This arm joins a quadcopter's body to its front left motor. Measure from where its centre line leaves the body wall, at the underside. It runs 22° forward of square; the motor axis is 126 mm out, its seat 1 mm up, with a 33 mm base, a 37 mm rotor and four M3 screws on a 19 mm circle, put in from below through a 32 x 1.5 mm clamp plate. Inside the wall, a floor plate at 0 and a tray at 8.2 mm can clamp the arm, and an ear of the plate runs on 10 mm out under it; a body lug 18 x 10.3 mm reaches 10 mm out above tray level. M3 screws stand 5.6 mm out (1.6 aft, 5.4 forward) and 7 and 12.5 mm in (7 forward, 0.8 aft). A leg, 12 x 3 mm, enters 17.5 mm out, 23.5° forward of square and sloping down 44.5°; its tapered end reaches 8 mm up inside, and a 2.9 mm tapping screw holds it 11 mm down the leg from the underside. Loads: 16 N lift or a 20 N knock at the motor, 55 N up at the foot, 120 mm out. Three 2.2 mm wires and the lamp's 1.2 mm lead pass through, and a 21 x 13 mm lamp faces forward 70 mm out. Sixty a year.

The foot's 55 N at 120 mm governs: 6.6 N m at the root. A hollow beam that hides its wires, with a cup and a leg socket, is a job for sintered PA12. It is built lying flat so that bending runs along the layers.

The beam tapers from 22 x 24 mm to 16 x 16.5 mm with 2 mm walls, and is solid for the first 15 mm. Its floor runs on into the body as a tongue 16 mm wide, filling the 8.2 mm between plate and tray. Alone, the tongue would see 6,600/179 = 37 MPa at the wall, of about 48, and it is weaker across its insert holes. The lug in its socket relieves it, but this is the place to drop-test. A lane beside the tongue stacks the three wires.

The cup is 44 mm across and leaves 1.5 mm round the rotor. Its 3.5 mm floor has four vents, but they lie under the motor's base and don't drain the 3.5 mm gap round it: with them alone, water would stand there 1 mm deep, and more would run into the arm. So a slot 10 x 3 mm drains the gap, down through the floor 18 mm from the motor axis on the side away from the beam. A 3 mm round hole would have 7 mm² to the slot's 28, and a hanging drop can close it. The leg's slot reaches on into the solid root. The lamp sits in a pocket 2.5 mm deep.

CAD program (CadQuery, mm):

```python
"""Front left arm, built as the right one and mirrored. The origin is the aircraft's, with x aft, y to the right and z up; the brief's datum is at (-64.7, -25, 101)."""

from math import cos, radians, sin, sqrt, tan
import cadquery as cq

WALL = 1.8  # printed shells
PUSH = 0.2  # play on each side of printed pieces that are pushed together
FAR = 300  # reach of cutting bodies
MOTOR_X, MOTOR_Y = 112, 142
MOTOR_Z = 102
HALF = 25
KEEL_Z = 101
SWEEP = 22
ARM_L = (MOTOR_Y - HALF) / cos(radians(SWEEP))
ROOT_X = MOTOR_X - ARM_L * sin(radians(SWEEP))
ARM_ROWS = [(0, 11, 125, 4.5), (92, 8, 117.5, 2), (117, 8, 117.5, 2)]  # out from the wall, half width, top, chamfer
FLARE_ROWS = [(0.9, 4), (3.2, 1.8), (6, 0.6), (10, 0)]  # out from the wall, growth; a plain rim joins the first row to the wall
ARM_WALL, CUP_D, CUP_Z, CUP_H, CUP_BLEND, CUP_HOLE_D, CUP_HOLE_Z = 2, 44, 97, 22.5, 12, 6, 111
LAMP_U = 70
LAMP_V = 14
LAMP_Z = 106
LAMP_L = 21
LAMP_H = 13
LAMP_POCKET = 2.5
LEG_U, LEG_SWEEP, LEG_SLOPE = 17.5, 23.5, 44.5
LEG_T, LEG_W, LEG_TIP_W = 3, 12, 8
SOCKET_W, SOCKET_T, SOCKET_END = 17.5, 10, 23.5
LEG_TOP, TANG_W, TANG_FOOT = -8, 4.5, 7  # the tapered tang reaches up into the arm's solid root
LEG_SCREW_S, LEG_PILOT_D, LEG_PILOT_L, LEG_HEAD_HOLE, GUSSET_W, LEG_PLAY = 11, 2.2, 15, 6.2, 7, 0.2
FOOT_S = 119
M3_CLEAR = 3.4
TRAY_Z = 111
ARM_SOLID, SLEEVE_U = 15, 22  # the root is solid so far out from the wall, and round the leg's tang
LUG_L, LUG_V, LUG_Z, LUG_BOLTS = 10.1, (-8.8, 9.2), 119.5, [(5.6, -1.6), (5.6, 5.4)]  # the tray runs on into each arm as a lug
TONGUE_Y, TONGUE_V, TONGUE_BOLTS = 7.5, (-5, 11), [(-7, 7), (-12.5, -0.8)]  # and the arm's floor runs in under the tray as a tongue
LANE_V = (LUG_V[0], TONGUE_V[0])
LANE_Z = KEEL_Z + 1.2
CUP_FLOOR = 3.5
VENT_R = 11
VENT_D = 6
DRAIN, DRAIN_R = (10, 3), 18  # a slot in the gap round the motor's base; its middle, out from the motor's axis
BEARING_D = 9
MOTOR_CIRCLE = 19  # the standard 19 mm motor mount: four M3, opposite holes 19 apart


def block(x, y, z):
    """A box between two values on each axis."""
    return cq.Workplane().box(x[1] - x[0], y[1] - y[0], z[1] - z[0], centered=False).translate((x[0], y[0], z[0]))


def heading(sweep):
    return cq.Vector(-sin(radians(sweep)), cos(radians(sweep)), 0)


# x out along the arm, y across it, z up from the aircraft's origin
on_arm = cq.Plane(origin=(-ROOT_X, HALF, 0), xDir=heading(SWEEP), normal=(0, 0, 1))

# On the motor's seat, x toward the hull.
seat = cq.Plane(origin=(-MOTOR_X, MOTOR_Y, MOTOR_Z), xDir=heading(SWEEP) * -1, normal=(0, 0, 1))

# x down the leg, z out of its upper face.
out, up, slope = heading(LEG_SWEEP), cq.Vector(0, 0, 1), radians(LEG_SLOPE)
leg = cq.Plane(
    origin=on_arm.toWorldCoords((LEG_U, 0, KEEL_Z)),
    xDir=out * cos(slope) - up * sin(slope),
    normal=out * sin(slope) + up * cos(slope),
)

# On the lamp's face, z the way it shines.
lamp = cq.Plane(origin=on_arm.toWorldCoords((LAMP_U, LAMP_V, LAMP_Z)), xDir=on_arm.xDir, normal=on_arm.yDir)


def rounded(length, width, radius):
    return cq.Sketch().rect(length, width).vertices().fillet(radius)


def arm_section(out, grow=0, inset=0):
    """The arm's chamfered outline, parallel to the hull's wall and so far out from it."""
    near, far = ARM_ROWS[:2] if out <= ARM_ROWS[1][0] else ARM_ROWS[1:]
    _, half, top, cut = [a + (b - a) * (out - near[0]) / (far[0] - near[0]) for a, b in zip(near, far)]
    half, top, low = (half + grow - inset) / cos(radians(SWEEP)), top + grow - inset, KEEL_Z + inset
    cut += 0.6 * (grow - inset)
    middle = -(ROOT_X + out * tan(radians(SWEEP)))
    outline = [(-half, low), (half, low), (half, top - cut), (half - cut, top), (cut - half, top), (-half, top - cut)]
    return cq.Wire.makePolygon([cq.Vector(middle + x, HALF + out, z) for x, z in outline], close=True)


def along_arm(u, v, z):
    """A bar along a right arm."""
    return (
        cq.Workplane(on_arm)
        .workplane(offset=z[0])
        .center(sum(u) / 2, sum(v) / 2)
        .rect(u[1] - u[0], v[1] - v[0])
        .extrude(z[1] - z[0])
    )


# the arm from outside: flared root, tapered beam, motor cup and leg socket
(rim, rim_growth), flare_end = FLARE_ROWS[0], FLARE_ROWS[-1][0]
neck_half, neck_top = ARM_ROWS[1][1:3]

root = cq.Solid.extrudeLinear(arm_section(rim, rim_growth), [], cq.Vector(0, -rim, 0))
flare = cq.Solid.makeLoft([arm_section(out, grow) for out, grow in FLARE_ROWS])
beam = cq.Solid.makeLoft([arm_section(out) for out in (flare_end, ARM_ROWS[1][0], ARM_ROWS[2][0])], True)
cup = (
    cq.Workplane(seat)
    .workplane(offset=CUP_Z - MOTOR_Z)
    .circle(CUP_D / 2)
    .extrude(CUP_H)
    .faces("<Z")
    .edges()
    .chamfer(0.8)
)

# the neck runs into the cup with a blend on each side
reach = CUP_D / 2 + CUP_BLEND
blend_y = neck_half + CUP_BLEND
blend_x = sqrt(reach**2 - blend_y**2)
touch_x, touch_y = blend_x * CUP_D / 2 / reach, blend_y * CUP_D / 2 / reach
neck = (
    cq.Workplane(seat)
    .workplane(offset=KEEL_Z - MOTOR_Z)
    .moveTo(reach, -neck_half)
    .lineTo(reach, neck_half)
    .lineTo(blend_x, neck_half)
    .tangentArcPoint((touch_x, touch_y), relative=False)
    .threePointArc((-CUP_D / 2, 0), (touch_x, -touch_y))
    .tangentArcPoint((blend_x, -neck_half), relative=False)
    .close()
    .extrude(neck_top - ARM_ROWS[1][3] - KEEL_Z)
)

gusset_end = LEG_SCREW_S + GUSSET_W / 2
gusset = cq.Workplane(leg).center(gusset_end / 2, 0).rect(gusset_end, GUSSET_W).extrude(SOCKET_END)  # takes the leg's screw
socket = (
    cq.Workplane(cq.Plane(origin=leg.origin, xDir=leg.yDir, normal=leg.xDir))
    .workplane(offset=SOCKET_END)
    .placeSketch(rounded(SOCKET_W, SOCKET_T, 1.5))
    .extrude(-SOCKET_END - SOCKET_T)
    .union(gusset)
    .cut(block((-FAR, FAR), (-FAR, FAR), (KEEL_Z + ARM_WALL / 2, FAR)))
)
lamp_housing = cq.Workplane(lamp).placeSketch(rounded(LAMP_L + 3, LAMP_H + 3, 2)).extrude(-LAMP_V / 2 - ARM_WALL)

right = (
    cq.Workplane(obj=root)
    .union(flare)
    .union(beam)
    .union(cup)
    .union(neck)
    .union(socket)
    .union(lamp_housing)
)

hollow = cq.Workplane(
    obj=cq.Solid.makeLoft(
        [arm_section(out, inset=ARM_WALL) for out in (ARM_SOLID, ARM_ROWS[1][0], ARM_ROWS[2][0] - 12)], True
    )
).cut(along_arm((0, SLEEVE_U), (LANE_V[1], CUP_D), (KEEL_Z, TRAY_Z)))
right = right.cut(hollow)

# cup: room for the motor, a recess for its clamp plate, and the air hole
motor_pitch = MOTOR_CIRCLE * cos(radians(45))
right = (
    right.cut(cq.Workplane(seat).circle(CUP_D / 2 - ARM_WALL).extrude(CUP_H))
    .cut(cq.Workplane(seat).workplane(offset=-CUP_FLOOR).circle(CUP_D / 2 - 2 * ARM_WALL).extrude(-CUP_H))
    .cut(cq.Workplane(seat).rarray(motor_pitch, motor_pitch, 2, 2).circle(M3_CLEAR / 2).extrude(-CUP_FLOOR))
    .cut(cq.Workplane(seat).circle(BEARING_D / 2).extrude(-CUP_FLOOR))
    .cut(cq.Workplane(seat).polarArray(VENT_R, 0, 360, 4).circle(VENT_D / 2).extrude(-CUP_FLOOR))  # vents, under the motor's base
    .cut(cq.Workplane(seat).center(-DRAIN_R, 0).slot2D(*DRAIN, 90).extrude(-CUP_H))  # drain, clear of the motor's base and the clamp plate
    .cut(cq.Workplane("YZ", origin=(-MOTOR_X, MOTOR_Y, CUP_HOLE_Z)).circle(CUP_HOLE_D / 2).extrude(-CUP_D / 2 - 1))
)

# root: a socket for the fuselage's lug, the wires' lane, and the tongue; floor and tongue are clamped between tray and floor plate
under_tray = TRAY_Z - WALL
tongue = (
    along_arm((-HALF, 8), TONGUE_V, (KEEL_Z, under_tray))
    .intersect(block((-FAR, FAR), (TONGUE_Y, FAR), (0, FAR)))
    .faces("<Y")
    .edges()
    .chamfer(0.6)
)
keel = cq.Workplane(on_arm).workplane(offset=KEEL_Z)
right = (
    right.union(tongue)
    .cut(along_arm((-8, LUG_L + PUSH), (LUG_V[0] - PUSH, LUG_V[1] + PUSH), (under_tray, LUG_Z + PUSH)))
    .cut(along_arm((-8, SLEEVE_U + 4), LANE_V, (LANE_Z, under_tray)))
    .cut(keel.pushPoints(TONGUE_BOLTS).circle(4 / 2).extrude(under_tray - KEEL_Z, combine=False))
    .cut(keel.pushPoints(LUG_BOLTS).circle(M3_CLEAR / 2).extrude(under_tray - KEEL_Z, combine=False))
)

# The leg lies on the upper wall; along the tang the slot rises by its play, so that the tang's end lies on the lower wall
edge = [(LEG_TOP, TANG_W), (TANG_FOOT, LEG_W), (SOCKET_END + 2, LEG_W), (FOOT_S, LEG_TIP_W)]
edge = [(s, width / 2 + LEG_PLAY) for s, width in edge]
upper = [(LEG_TOP, LEG_T / 2 + 2 * LEG_PLAY), (TANG_FOOT, LEG_T / 2), (FOOT_S, LEG_T / 2)]
lower = [(s, height - LEG_T - 2 * LEG_PLAY) for s, height in upper]
leg_slot = (
    cq.Workplane("XY", origin=(0, 0, -LEG_T))
    .polyline([(s, -y) for s, y in edge] + edge[::-1])
    .close()
    .extrude(2 * LEG_T)
    .edges("|Z and <X")
    .fillet(1.5)
    .intersect(cq.Workplane("XZ", origin=(0, LEG_W, 0)).polyline(upper + lower[::-1]).close().extrude(2 * LEG_W))
)

# leg socket: the screw's head passes the lower wall and clamps the leg to the upper one; its pilot runs through, so that the powder comes out
right = (
    right.cut(leg_slot.val().moved(leg.location))
    .cut(cq.Workplane(leg).center(LEG_SCREW_S, 0).circle(LEG_HEAD_HOLE / 2).extrude(-SOCKET_T / 2))
    .cut(cq.Workplane(leg).center(LEG_SCREW_S, 0).circle(LEG_PILOT_D / 2).extrude(LEG_PILOT_L))
)

# lamp: its pocket, and the hole for its wires
right = (
    right.cut(cq.Workplane(lamp).placeSketch(rounded(LAMP_L + 0.4, LAMP_H + 0.4, 1)).extrude(-LAMP_POCKET))
    .cut(cq.Workplane(lamp).circle(7 / 2).extrude(-(LAMP_V - 5)))
)

result = right.mirror("XZ")
```
